Design the moving table of a micrometer-driven ball stage, 400 a year, which carries 67 N and a bonded piezo stage and must keep two M6 threads 25 mm apart usable. Taking the micrometer axis at the guide's centre as datum, it runs 7.5 mm each way in a 60 mm long saddle whose channel is 40.6 mm wide with its floor 0.7 mm up; 3.5 mm balls run at ±19.9 mm, 6.5 mm up, on two 2 x 54 mm rods a side; a 5.2 mm wide stop boss rises to 2.5 mm, its nose 22 mm from the saddle's centre; and a 3.6 mm return spring lies 6.5 mm aside, 3.4 mm up, on a 2.5 mm post 26 mm back. The micrometer head, with a 9.5 h6 stem and 5 mm spindle, pushes on the saddle's edge with up to 520 N; the piezo stage covers or sweeps most of the top from 4 mm in front of centre back to the head's end, and the air is dry, with alcohol wiping.

The micrometer's thrust acts below the table, so the arm that carries its holder is bent as well as pulled. Counting only the 4.2 mm roof of the arm, 14 mm wide and centred 8.2 mm above the axis, 520 x 8.2 / (14 x 4.2² / 6) gives 104 MPa; the pull adds 520 / (14 x 4.2), or 9 MPa, and 6061-T6 bears both. Table, arm and holder are milled from one block and anodised, so no joint lies in that path.

A lane under the arm clears the spindle and the saddle's boss. Its floor, 6.1 mm up, also serves the spring slot and clears the spring by 0.9 mm.

The holder is slit 0.8 mm wide by a 25 mm saw. The cut opens the bore but leaves the first 4.5 mm of the arm whole at the table. An M2.5 screw closes it on the stem.

Four M6 threads form a 25 mm square. The front pair lies 12.5 mm ahead of centre, clear of the piezo stage.

CAD program (OpenSCAD, mm):

```openscad
// Carriage.

$fn = 96;
eps = 0.01;

AXIS_Z = 12.7;
STROKE = 7.5;  // each way from the middle
SIDE = 60;
CHANNEL = 40.6;
EDGE = 0.25;
SLIDER_W = 39;
SLIDER_FACE = 1.5;
END = SIDE / 2;
RACE_X = (CHANNEL + SLIDER_W) / 4;
RACE_Z = 6.5;
GROOVE_H = 6;
ROD_D = 2;
BALL_D = 3.5;
ROD_DZ = (GROOVE_H - ROD_D) / 2;
ROD_DX = sqrt(pow((BALL_D + ROD_D) / 2, 2) - pow(ROD_DZ, 2));
GROOVE_IN = RACE_X - ROD_DX - ROD_D / 2;
PIN_D = 1.5;
PIN_Y = 28;
PIN_DEPTH = 10.1;
PIN_SINK = 2.2;
SLIDER_PINS = [for (y = [-PIN_Y, PIN_Y], s = [-1, 1]) [s * (RACE_X - ROD_DX), y]];
BOSS_NOSE = 22;
LANE_X = 4.1;
LANE_FLOOR = 6.1;
LANE_R = 2;
LANE_END = BOSS_NOSE - STROKE;  // the boss stops here
SPRING_X = 6.5;
SPRING_SLOT = 4.8;
POST_D = 2.5;
SLIDER_POST_Y = 26;
POST_DEPTH = 4.6;
HOLDER_Y = END + STROKE;
HOLDER_END = 53;
HOLDER_W = 14;
HOLDER_TOP = 10.3;
STEM_D = 9.5;
CLAMP_Y = 49.8;
CLAMP_Z = 7.3;
CLAMP_SEAT = 4.4;
CLAMP_BORE = 4.8;
CLAMP_CLEAR = 2.7;
ARM_SLIT = 0.8;
SAW_D = 25;
SAW_Y = 45.3;
SAW_Z = 16.7;
BORE_DEPTH = HOLDER_END - HOLDER_Y + 0.6;
GRID = 25;
TOP_HOLES = concat(
    [for (i = [-1, 1], j = [-1, 1]) [i * GRID / 2, j * GRID / 2]],
    [[0, -GRID]]
);
TOP_SINK = 6.7;
DIMPLE = [GRID / 2, -GRID];
DIMPLE_D = 3.4;

// A box between two values on each axis, low one first.
module block(xs, ys, zs) {
    translate([xs[0], ys[0], zs[0]])
        cube([xs[1] - xs[0], ys[1] - ys[0], zs[1] - zs[0]]);
}

module rounded_rectangle(size, r) {
    offset(r = r) offset(delta = -r) square(size, center = true);
}

// 90 degree cone, point down, with its rim of radius r at z = 0.
module sink(r) {
    translate([0, 0, -r]) cylinder(h = r + eps, r1 = 0, r2 = r + eps);
}

// Countersunk hole, down from z = 0.
module countersunk_hole(d, sink_d, depth) {
    translate([0, 0, -depth]) cylinder(h = depth + eps, d = d);
    sink(sink_d / 2);
}

module race_groove() {
    block([GROOVE_IN, RACE_X], [-END - eps, END + eps],
          [RACE_Z - GROOVE_H / 2, RACE_Z + GROOVE_H / 2]);
}

// Split clamp, before it is slit.
module holder() {
    translate([0, HOLDER_END, 0])
        rotate([90, 0, 0])
            linear_extrude(HOLDER_END - HOLDER_Y) {
                circle(d = HOLDER_W);
                translate([-HOLDER_W / 2, 0]) square([HOLDER_W, HOLDER_TOP]);
            }
}

// Stem bore, and counterbore, clearance and thread for the M2.5 clamp screw.
module holder_holes() {
    translate([0, HOLDER_END + eps, 0])
        rotate([90, 0, 0])
            cylinder(h = BORE_DEPTH + eps, d = STEM_D);
    for (hole = [[CLAMP_BORE, -CLAMP_SEAT], [CLAMP_CLEAR, 0], [2.5, HOLDER_W / 2 + eps]])
        translate([-HOLDER_W / 2 - eps, CLAMP_Y, CLAMP_Z])
            rotate([0, 90, 0])
                cylinder(h = hole[1] + HOLDER_W / 2 + eps, d = hole[0]);
}

// Pocket in which a thrust boss of the saddle runs; it is open to the spring slot.
module lane() {
    linear_extrude(LANE_FLOOR) {
        translate([0, LANE_END]) square([SPRING_X, END - LANE_END]);
        // the spindle passes under the arm
        translate([0, (LANE_END + HOLDER_Y) / 2])
            rounded_rectangle([2 * LANE_X, HOLDER_Y - LANE_END], LANE_R);
        translate([SPRING_X - LANE_R - eps, END])
            rounded_rectangle([SPRING_SLOT + 2 * LANE_R, SPRING_SLOT], LANE_R);
    }
}

// The table's rail, with race grooves, spring slot, holes for pins and post, and chamfered top edges.
module slider() {
    difference() {
        hull() {
            block([-SLIDER_W / 2, SLIDER_W / 2], [-END, END], [SLIDER_FACE, AXIS_Z - EDGE]);
            block([-SLIDER_W / 2 + EDGE, SLIDER_W / 2 - EDGE], [-END + EDGE, END - EDGE],
                  [SLIDER_FACE, AXIS_Z]);
        }
        race_groove();
        mirror([1, 0, 0]) race_groove();
        translate([SPRING_X - SPRING_SLOT / 2, -END - eps, 0])
            cube([SPRING_SLOT, SIDE + 2 * eps, LANE_FLOOR]);
        for (pin = SLIDER_PINS)
            translate([pin[0], pin[1], SLIDER_FACE])
                mirror([0, 0, 1])
                    countersunk_hole(PIN_D, PIN_SINK, PIN_DEPTH);
        translate([SPRING_X, SLIDER_POST_Y, LANE_FLOOR - eps])
            cylinder(h = POST_DEPTH + eps, d = POST_D);
    }
}

difference() {
    union() {
        slider();
        block([-HOLDER_W / 2, HOLDER_W / 2], [END, HOLDER_Y], [SLIDER_FACE, HOLDER_TOP]);
        holder();
    }
    holder_holes();
    lane();
    // saw cut that splits the clamp
    rotate([90, 0, 90])
        linear_extrude(ARM_SLIT, center = true)
            hull()
                for (y = [SAW_Y, HOLDER_END])
                    translate([y, SAW_Z]) circle(d = SAW_D);
    for (hole = TOP_HOLES)
        translate([hole[0], hole[1], AXIS_Z])
            countersunk_hole(6, TOP_SINK, AXIS_Z);
    translate([DIMPLE[0], DIMPLE[1], AXIS_Z]) sink(DIMPLE_D / 2);
}
```
